- Fixed half of a folding drone arm's hinge. Datum: centre of the joint face on the arm's axis; x outward, y toward the folding side, z up.
- Carrier face at x = -27, 42 wide and 44 high: M4 threads at y ±15.5, z ±16.5; two 3 mm dowels at z ±15, standing out 5 mm.
- Arm knuckle: radius 6.5, 12 high over its bushes, turning 120° on a vertical 6 mm pin at (0, 24.5). Folded, its heel rests at y = 17.2.
- Latch hook, 11 high, pulls on a vertical 4 mm pin at (-9, -22.5).
- Two M8 × 16 ball plungers at (-9, 40.1), facing each other, hold the folded arm's 10 mm rib.
- Power leads with a 19 mm plug pass along the axis and bend as the arm folds.
- Load: 90 N upward at x = 323.
- Outdoors, in rain. 400 a year.

The thrust makes 29 N m at the joint. A round face of 35 mm takes the pressure, so pin and hook share 29 / 0.0175 = 1.7 kN.

Both pulls enter forks 24 mm high with a 12.2 mm gap. Each prong is 5.9 mm thick, and 830 N on the 4 mm pin presses it with 18 MPa. I mill the root from 7075 bar: the forks, bore and flange need three directions, and the hinge holes can be reamed through both prongs in line.

The 4 mm pin gets 0.03 mm of play and adhesive, because a lasting press fit could crack 7075. A 22 mm bore passes the plug, and its mouth is rounded to 1.5 mm where the leads bend. Round it, a groove 2 wide and 1.1 deep takes a 1.5 mm O-ring against rain. Ears carry the plungers' threads. The 5 mm flange leaves the four screws' heads in reach beside the sleeve.

CAD program (build123d, mm):

```python
"""Arm root."""

from functools import cache
from math import acos, atan2, cos, hypot, radians, sin
from build123d import *

FOLD = 120
CLEAR = {3: 3.4, 4: 4.5}
PIN_PLAY = 0.03  # a dowel in its reamed hole; bonded in 7075, which a lasting press would crack
ROOT_L, ROOT_FLANGE_T, ROOT_W, ROOT_H = 27, 5, 42, 44
ROOT_BOLTS = (31, 33)  # across, high
ROOT_DOWEL, ROOT_DOWEL_Z = (3, 12), 15  # two clock the root on the frame
SLEEVE_D, CABLE_BORE, MOUTH_R = 35, 22, 1.5  # the leads run over the bore's rounded mouth at the joint face as the arm folds
HINGE_Y, HINGE_D, KNUCKLE_R = 24.5, 6, 6.5
FORK_H, FORK_GAP, FORK_FLOOR = 24, 12.2, 17.2
DOWEL_D = 4  # ISO 2338
CATCH_AT = (-9, -22.5)
BOSS_R = 4.5
ROOT_SEAL_D = 28.5
SEAL_WIDTH = 2
SEAL_DEPTH = 1.1
DETENT_R = 18
DETENT_BOSS_R = 6
DETENT_D = 8
BULKHEAD_T = 7
HIGH = (Align.CENTER, Align.CENTER, Align.MAX)
SIDES = (1, -1)


def facing(at, way):
    """A place whose z points along way."""
    return Plane(origin=at, z_dir=way).location


def grid(across, along):
    return [(i * across / 2, j * along / 2) for i in SIDES for j in SIDES]


def bore(places, diameter, depth):
    """Holes that run down each place's -z."""
    with Locations(*places):
        Cylinder(diameter / 2, depth, align=HIGH, mode=Mode.SUBTRACT)


def seal_groove(plane, diameter, width=SEAL_WIDTH, depth=SEAL_DEPTH):
    """For an O-ring, down the plane's -z."""
    inner, outer = (diameter - width) / 2, (diameter + width) / 2
    add(plane * turned([(inner, 0), (outer, 0), (outer, -depth), (inner, -depth)]), mode=Mode.SUBTRACT)


def slab(x0, x1, y0, y1, z0, z1, mode=Mode.ADD):
    with Locations((x0, y0, z0)):
        Box(x1 - x0, y1 - y0, z1 - z0, align=Align.MIN, mode=mode)


def ribbed(diameter, left, right, thickness, radius):
    """Section of a sleeve with a rib from left to right, blended by the cutter's radius."""
    with BuildSketch() as section:
        Circle(diameter / 2)
        with Locations(((left + right) / 2, 0)):
            Rectangle(right - left, thickness)
        fillet([v for v in section.vertices() if abs(hypot(v.X, v.Y) - diameter / 2) < 1e-4 and abs(abs(v.Y) - thickness / 2) < 1e-4], radius)
    return section.sketch


def rounded(corners):
    """Outline through corners (x, y) or (x, y, radius)."""
    with BuildSketch() as outline:
        points = [c[:2] for c in corners]
        clockwise = sum((b[0] - a[0]) * (b[1] + a[1]) for a, b in zip(points, points[1:] + points[:1])) > 0
        Polygon(*(points[::-1] if clockwise else points), align=None)
        for x, y, radius in (c for c in corners if len(c) == 3):
            fillet(outline.vertices().sort_by_distance((x, y, 0))[0], radius)
    return outline.sketch


def tangent(point, centre, radius, side):
    """Where a line from point touches a circle."""
    dx, dy = point[0] - centre[0], point[1] - centre[1]
    a = atan2(dy, dx) + side * acos(radius / hypot(dx, dy))
    return centre[0] + radius * cos(a), centre[1] + radius * sin(a)


def turned(profile):
    """A piece revolved about z from its half section (r, z) or (r, z, radius)."""
    with BuildPart() as piece:
        revolve(Plane.XZ * rounded(profile), axis=Axis.Z)
    return piece.part


HINGE = (0, HINGE_Y)
DETENT_AT = (DETENT_R * cos(radians(FOLD)), HINGE_Y + DETENT_R * sin(radians(FOLD)))


def round_mouth(piece):
    fillet([e for e in piece.edges().filter_by(GeomType.CIRCLE) if abs(e.radius - CABLE_BORE / 2) < 1e-4 and e.arc_center.length < 1e-4], MOUTH_R)


@cache
def make_arm_root():
    back, toe = ROOT_FLANGE_T - ROOT_L, (2.4, HINGE_Y - KNUCKLE_R)
    hinge_foot, catch_foot, catch_toe = (back, ROOT_W / 2), (back, -ROOT_W / 2), (0, -ROOT_W / 2)
    with BuildSketch() as plan:
        add(rounded([catch_foot, tangent(catch_foot, CATCH_AT, BOSS_R, 1), tangent(catch_toe, CATCH_AT, BOSS_R, -1), catch_toe, (0, toe[1]), toe,
                     tangent(toe, HINGE, KNUCKLE_R, 1), tangent(hinge_foot, HINGE, KNUCKLE_R, -1), hinge_foot]))
        with Locations(HINGE):
            Circle(KNUCKLE_R)
        with Locations(CATCH_AT):
            Circle(BOSS_R)
        SlotCenterPoint((DETENT_AT[0] / 2, (HINGE_Y + DETENT_AT[1]) / 2), DETENT_AT, 2 * DETENT_BOSS_R)  # ears for the ball plungers
        fillet(plan.vertices().sort_by_distance((DETENT_AT[0], HINGE_Y + 3, 0))[0], 5.2)
    with BuildPart() as root:
        extrude(Plane.YZ.offset(back) * ribbed(SLEEVE_D, -35, 50, FORK_H, 5.2), ROOT_L + KNUCKLE_R)
        extrude(plan.sketch, ROOT_H / 2, both=True, mode=Mode.INTERSECT)
        with BuildSketch(Plane.YZ.offset(-ROOT_L)):
            RectangleRounded(ROOT_W, ROOT_H, 5)
        extrude(amount=ROOT_FLANGE_T)
        slab(-ROOT_L, 10, FORK_FLOOR, 50, -FORK_GAP / 2, FORK_GAP / 2, Mode.SUBTRACT)  # fork of the hinge
        slab(-ROOT_L, 10, -40, -FORK_FLOOR, -FORK_GAP / 2, FORK_GAP / 2, Mode.SUBTRACT)  # fork of the catch pin
        bore([facing((0, 0, 0), (1, 0, 0))], CABLE_BORE, ROOT_L)
        round_mouth(root)
        seal_groove(Plane.YZ, ROOT_SEAL_D)  # its O-ring keeps spray out of the joint
        bore([facing((back, y, z), (1, 0, 0)) for y, z in grid(*ROOT_BOLTS)], CLEAR[4], ROOT_FLANGE_T)
        bore([(*HINGE, FORK_H / 2)], HINGE_D, FORK_H)
        dowels, depth = [facing((-ROOT_L, 0, side * ROOT_DOWEL_Z), (-1, 0, 0)) for side in SIDES], ROOT_DOWEL[1] - BULKHEAD_T + 1
        bore(dowels, ROOT_DOWEL[0] + PIN_PLAY, depth)
        bore(dowels, ROOT_DOWEL[0] - 0.2, depth + 1)
        bore([(*CATCH_AT, FORK_H / 2)], DOWEL_D + PIN_PLAY, FORK_H)
        bore([(*DETENT_AT, FORK_H / 2)], DETENT_D, FORK_H)
    return root.part


result = make_arm_root()
```
